This piece is the fixed pivot on the free side of a robot's fork joint, and the arm's wiring passes through its middle: a 5 mm bundle that is flexed as the joint turns. Measured inward from the machined seat on the fork's cheek, the cheek is 7 mm thick with a 48 mm bore and four M3 threads on a 57 mm circle; a 35 × 47 × 7 mm ball bearing, pressed into the moving link, begins at 8.5 mm. Bore and bearing may be out of line by 0.1 mm, and the link is located along the axis by a gear on the other side, so the pivot must not push on the bearing. A hard stop of the robot can load it with 1.4 kN across the axis. We need 4,800 a year.

The bearing and the cheek's bore won't line up exactly, so only one of them may centre the pivot. I let the bearing do it. The journal is 34.98 mm, a sliding fit in the ring, while the pilot in the cheek is 47.7 mm and has 0.15 mm of room all round. Four screws through a flange of 65 × 3 mm then clamp it where it sits. Against 1.4 kN, at a friction of 0.15, each M3 must clamp with 1,400 / (4 × 0.15) = 2.3 kN.

The shoulder behind the journal ends at 8.1 mm, 0.4 mm short of the bearing, so no thrust reaches it.

The bore is 30 mm, which gives the wires room to flex and leaves a journal wall of 2.5 mm. I use 7075-T6 because so thin a journal should not dent under the ring. Both mouths are chamfered for the wiring. Journal, pilot and flange face are turned in one chucking, so they run true to each other.

CAD program (CadQuery, mm):

```python
"""Hollow stub. Hollow journal of the support bearing; the harness passes through it"""

import cadquery as cq

FORK_GAP = 1.5  # between a cheek's milled inner face and the link's milled hub
SHOULDER_SLOT = 44
SLIP, FLOAT = 0.02, 0.4  # play of a support bearing on its stub, across and along, so that only the reducer's rollers locate the link
STUB_PLAY = 0.3  # off a stub's pilot: the bearing centres the stub, and its screws then clamp it there
B6807 = dict(bore=35, outside=47, width=7)
STUB_FLANGE = 3
CLEARANCE = {3: 3.4, 4: 4.5, 5: 5.5}


def stub_pilot(bearing):
    return bearing["outside"] + 1


def stub_pcd(bearing):
    return bearing["outside"] + 10


J2 = dict(
    slot=SHOULDER_SLOT,  # inner face of a cheek
    seat=51,  # under the reducer's flange and the stub's
    idle_bearing=B6807,
)

LEAD_IN = 0.5


def stub_profile(fork):
    """Outside and inside, each from the flange to the journal; z = 0 is the cheek's seat."""
    bearing, wall = fork["idle_bearing"], fork["seat"] - fork["slot"]
    pilot, journal, flange = (stub_pilot(bearing) - STUB_PLAY) / 2, (bearing["bore"] - SLIP) / 2, stub_pcd(bearing) / 2 + 4
    shoulder, end, bore = wall + FORK_GAP - FLOAT, wall + FORK_GAP + bearing["width"], bearing["bore"] / 2 - 2.5
    outside = [(flange, -STUB_FLANGE), (flange, 0), (pilot, 0), (pilot, wall - 1), (pilot - LEAD_IN, wall - LEAD_IN), (journal + 1.6, wall - LEAD_IN),
               (journal + 1.6, shoulder), (journal, shoulder), (journal, end - LEAD_IN), (journal - LEAD_IN, end)]
    return outside, [(bore + 1.5, -STUB_FLANGE), (bore, 1.5 - STUB_FLANGE), (bore, end - 0.8), (bore + 0.8, end)]


fork = J2
outside, inside = stub_profile(fork)

stub = (
    cq.Workplane("XZ")
    .polyline([*outside, *inside[::-1]])
    .close()
    .revolve(360, (0, 0, 0), (0, 1, 0))
    .copyWorkplane(cq.Workplane("XY"))
    .polarArray(stub_pcd(fork["idle_bearing"]) / 2, 0, 360, 4)
    .hole(CLEARANCE[3])
)

result = stub
```
